Design the finned stack of a processor's heat sink; 20,000 stacks a year. It gives 210 W to the air.

It is soldered on a flat copper base, 104 mm wide and 118 mm long, with heat pipes flush in its top. Datum: the middle of that top face. Six screws with 9.5 mm heads stand at x = ±47, y = −50, 0 and 50, so the stack has 84.5 mm of width between them. An air guide's roof lies 19.5 mm above the base.

About 10 l/s of air at 48 °C flows along the length. The base should stay below 85 °C. The stack is handled before soldering, and must keep its spacing then.

Height and width are fixed, so area has to come from many thin fins. An ordinary extrusion die can't give gaps 17 times as deep as they are wide, so I stamp single copper plates and zip them together.

Sixty plates of 0.25 mm at 1.4 mm pitch make a stack 82.85 mm wide, 0.8 mm clear of the screw heads on each side. They are 118 mm long and 19.4 mm high, almost touching the roof, so little air slips over them. The area is 2 x 60 x 118 x 19.4 mm² = 0.27 m².

The air warms by 210 / (1.1 x 1,005 x 0.010) = 19 K. At about 95 W/m²K and 80 % fin efficiency, the fins are another 10 K warmer. The hot end is then near 77 °C, to be tested.

Each plate's foot is folded over to the next, which gives a closed face for solder. Two 15 mm locks along the top hold the pitch.

The part in FreeCAD (millimetres):

```python
"""Sink fins. Plates, zipped together by a flange along the foot and two locks on top; the stack grows along z.

Here x runs along the air and y up; the middle of the base's top face lies at (0, -9.7, 41.425)."""

import FreeCAD as App
import Part
from FreeCAD import Vector

SINK = (104, 118)
FINS, FIN_T, FIN_PITCH, FIN_H, FIN_LOCKS = 60, 0.25, 1.4, 19.4, [(-50, -35), (35, 50)]

tall = (FINS - 1) * FIN_PITCH + FIN_T

# The flange along the foot
stack = Part.makeBox(SINK[1], FIN_T, tall, Vector(-SINK[1] / 2, -FIN_H / 2, 0))

# The plates
plates = [
    Part.makeBox(SINK[1], FIN_H, FIN_T, Vector(-SINK[1] / 2, -FIN_H / 2, k * FIN_PITCH))
    for k in range(FINS)
]

# The locks on top
locks = [
    Part.makeBox(x[1] - x[0], FIN_T, tall, Vector(x[0], FIN_H / 2 - FIN_T, 0))
    for x in FIN_LOCKS
]

result = stack.multiFuse(plates + locks).removeSplitter()
Part.show(result)
```
